A cabinet's fan blows 55 m³/h in at one end, and the air should leave through a filter at the other, past the electrics. At present it would escape through the open bottom. Close that bottom.

The frame's underside is flat, 20 mm above the floor, and measures 1850 x 590 mm outside. It has 50 mm wide sills all round, six 60 mm cross members flush with them, and a 90 mm square sole under each corner post. Each sole has an M16 lock nut, 24 mm across flats, 45 mm in from both outer sides. A spanner must reach it while the cabinet is levelled.

The part carries nothing but itself and the odd dropped screw. Keep at least 10 mm off the floor. 100 a year.

The part only steers air, so thin sheet will do: 1.5 mm DC01, cut by laser, 11 kg. The cross members hold it up at short intervals, so it needs no folds, and it takes just 1.5 of the 20 mm below the frame. Since it hangs under them, it must be welded to each one too: three MIG spot welds, made through the sheet from below with the frame turned over, need no holes.

It measures 1790 x 530 mm, which laps 20 mm under the sills on every side. That leaves room for stitch welds along the edge, with sealer between them.

The corners are the only hard part. A plain rectangle would run over the lock nuts. I cut a 50 mm square out of each corner, so the sheet still laps 10 mm under the soles while its edges stay 21 mm off the nut's corners, enough for a spanner's jaw. The notches have 3 mm radii. There are no other holes, since each would be a leak.

The part in OpenSCAD (millimetres):

```openscad
// Floor sheet. Shuts the cabinet below, so the fan's air must pass the electrics to the outlet filter. Its corners leave the feet's lock nuts free

$fn = 96;

LENGTH = 1850;
WIDTH = 590;
POST = 90;
SILL_W = 50;
SIDE_SPAN = LENGTH - 2 * POST;
END_SPAN = WIDTH - 2 * POST;
// the bottom sheet, and its lap under sills and soles
FLOOR_T = 1.5;
FLOOR_LAP = 20;
FLOOR_SOLE = 10;
CORNER_R = 3;

x = LENGTH / 2 - SILL_W + FLOOR_LAP;
y = WIDTH / 2 - SILL_W + FLOOR_LAP;
u = SIDE_SPAN / 2 + FLOOR_SOLE;
v = END_SPAN / 2 + FLOOR_SOLE;

// Rounds the inner corners, then the outer ones.
module rounded(r) {
    offset(r = r) offset(delta = -r)
        offset(r = -r) offset(delta = r)
            children();
}

linear_extrude(height = FLOOR_T)
    rounded(CORNER_R)
        union() {
            square([2 * x, 2 * v], center = true);
            square([2 * u, 2 * y], center = true);
        }
```
